A drone's boom swings on a vertical hinge over a plate and must lock at both ends of its travel, released by a finger from below. Datum: the plate's upper face and the latch axis, heights up, mm.

- The plate is 2 thick. It has a 10 mm hole at each locking position, joined by a 4.4 wide slot.
- The boom's block starts at 2. Its 12 mm bore is open below, with a roof at 19.
- A spring (8 outside, 25 free, 1.4 N/mm) pushes down from that roof.
- An M3 set screw enters the bore from the side at 10.5. Its tip stays 5.25 from the axis and must keep the latch in the block.
- Motor torque loads the lock sideways with 63 N. No play may remain as it wears.
- Once the boom has moved, the finger may let go.
- Outdoors. 300 a year.

To leave no play in the plate's hole, the nose tapers by 7° a side, from 9.8 mm across at the plate's face, which the spring wedges into the hole. It can sink 1.5 mm further as it wears. A 63 N side load lifts it with 63 × tan 7° = 8 N. The spring, 16.5 mm long in its 8.5 mm cup, pushes with 12 N.

A stroke of 3.5 mm brings the nose 0.5 mm clear of the plate. Below it a 4 mm stem runs in the slot, so the finger can let go. The 8 mm pad under the stem passes the 10 mm hole at assembly. Pressed fully in, it still stands 2.5 mm below the plate.

A groove 8 mm long lets the set screw keep the button through its stroke and wear. The body is 11.95 mm for a sliding fit. That leaves 0.05 mm of play in the 12 mm bore, which the taper alone can't take up. So the block's designer is asked for an adjustable stop at each end of the travel: an M3 set screw in the block that meets a post on the plate. It halts the boom 0.125 mm short of the hole's centre, 0.1 mm for the nose, which is 0.2 mm smaller than the hole, and 0.025 mm for half the bore's play. The nose then bears on one side of the hole and presses the boom against the stop, which takes up the bore's play too. The stop is set right when the locked button's pad stands 6 mm below the plate. Until both stops are fitted, the lock misses the need for no play.

All of it is round, so it is turned, in stainless 303 against rust.

The model, in build123d:

```python
"""Latch button. Its axis is z, upward; z = 0 lies 12 mm above the plate's upper face, which is at FLOOR."""

import math
from functools import cache
from build123d import *

PLATE = 2
TUBE = 20
GAP = TUBE + 2 * PLATE
FLOOR = -GAP / 2
BUTTON_D = 12
BUTTON_NOSE_D = 9.8  # at the plate's face; in the 10 mm hole it bears on one side and presses the boom against its stop
BUTTON_NOSE_L = 3
BUTTON_STROKE = 3.5
BUTTON_BORE_TOP = 7
BUTTON_CUP_D, BUTTON_CUP_FLOOR, BUTTON_TOP = 8.5, -9.5, BUTTON_BORE_TOP - BUTTON_STROKE
BUTTON_TAPER = 7
BUTTON_TAKE_UP = 1.5
BUTTON_GROOVE_D = 10.3
RETAINER_Z = -1.5
BUTTON_STEM = (4, 3)
BUTTON_PAD = (8, 2)
BUTTON_GROOVE = (RETAINER_Z - 1.5 - BUTTON_STROKE, RETAINER_Z + 1.5 + BUTTON_TAKE_UP)
RUNNING = 0.05
DOWN = (Align.CENTER, Align.CENTER, Align.MAX)


def profile(points):
    """The half section of a round piece, through (radius, z)."""
    with BuildSketch(Plane.XZ) as face:
        Polygon(*points, align=None)
    return face.sketch


@cache
def make_latch_button():  # its nose wedges in the plate's hole and follows wear; pressed right in, its pad still stands under the belly
    body, groove, cup, top = (BUTTON_D - RUNNING) / 2, BUTTON_GROOVE_D / 2, BUTTON_CUP_D / 2, BUTTON_TOP
    tip, shoulder, (low, high) = FLOOR - BUTTON_NOSE_L, FLOOR + BUTTON_TAKE_UP, BUTTON_GROOVE
    nose = lambda z: (BUTTON_NOSE_D / 2 + (z - FLOOR) * math.tan(math.radians(BUTTON_TAPER)), z)
    with BuildPart() as button:
        revolve(profile([(0, tip), (nose(tip + 0.5)[0] - 0.5, tip), nose(tip + 0.5), nose(shoulder), (body, shoulder), (body, low), (groove, low),
                         (groove, high), (body, high), (body, top - 0.3), (body - 0.3, top), (cup, top), (cup, BUTTON_CUP_FLOOR),
                         (0, BUTTON_CUP_FLOOR)]), Axis.Z)
        for (across, long), z in ((BUTTON_STEM, tip), (BUTTON_PAD, tip - BUTTON_STEM[1])):
            with Locations((0, 0, z)):
                Cylinder(across / 2, long, align=DOWN)
        chamfer(button.edges().sort_by(Axis.Z)[0], 0.5)
    return button.part


result = make_latch_button()
```
